- Clamps a 10 AWG copper wire to a flat copper strap; 20 A, 600 V.
- The strap is 14 mm wide and 2.5 thick. An M4 x 10 screw with a 1 mm washer comes through it from behind.
- The strap steps up 5.75 mm from the screw's axis. The bend at the foot of the step has an inner radius of 2 mm.
- Wire arrives along the strap, from the side away from the step. The fitter tightens it from the front, to 4 Nm.
- Insulating cheeks stand on both sides of the step, 14.6 mm apart at the strap and about 13 mm high. They end less than 1 mm past the step's face.
- Live and inside a rainproof box.
- Volume: 24,000 a year.

A constant outline makes this a job for an extrusion. Bars of 6061 aluminium are sawn to 14 mm, the width of the strap, then drilled, tapped and tinned, since bare aluminium would oxidise against copper.

The outline is 11.5 mm long and 22 high. Its back lies against the strap's step, which keeps it from turning: the 4 Nm presses on the step's edge, 7 mm to the side of the screw's axis, with about 570 N. The cheeks hold the strap in turn, so one fixing screw is enough. A 2.2 mm bevel at the heel clears the bend.

The wire goes into a 5.5 mm hole 13.5 mm up, under an M8 set screw. The tap drill ends flat, 0.25 mm above the hole's floor, which gives the screw's point a flat seat to press the wire on.

The M4 screw enters the lug by 6.5 mm. Its thread is 7.6 mm deep in a blind hole of 8.8 mm, which stops almost 2 mm below the wire hole and leaves the wire's seat whole.

CAD program (OpenSCAD, mm):

```openscad
// Current lug.

$fn = 96;
eps = 0.01;

// Current lug
length = 11.5;
width = 14;
height = 22;
wire = 5.5;
at = 13.5;  // height of the wire hole's axis
screw = 8;
fixing = 4;

HEEL = 2.2;  // the lug's back lies against the strap's step, and its heel is bevelled to clear the bend
WIRE_SEAT = 0.25;  // the tap drill ends flat above the wire hole's floor; the screw's dog point reaches down to it
RUN_OUT = 2;
BLIND_THREAD = 7.6;  // a fixing hole under the wire's seat leaves it whole
BLIND_HOLE = 8.8;
TAP_DRILL_M4 = 3.3;
TAP_DRILL_M8 = 6.8;

// Height of the flat floor under the set screw.
anvil = at - wire / 2 + WIRE_SEAT;

module pin(d, low, high) {
    translate([0, 0, low])
        cylinder(d = d, h = high - low);
}

// The extrusion's outline in x and z.
module lug_section() {
    half = length / 2;
    polygon([
        [half, 0],
        [half, height],
        [-half, height],
        [-half, HEEL],
        [HEEL - half, 0]
    ]);
}

difference() {
    rotate([90, 0, 0])
        linear_extrude(height = width, center = true)
            lug_section();

    // wire hole
    translate([0, 0, at])
        rotate([0, 90, 0])
            cylinder(d = wire, h = length + 2 * eps, center = true);

    // set screw
    pin(screw, anvil + RUN_OUT, height + eps);
    pin(TAP_DRILL_M8, anvil, height + eps);

    // fixing hole
    pin(fixing, -eps, BLIND_THREAD);
    pin(TAP_DRILL_M4, -eps, BLIND_HOLE);
}
```
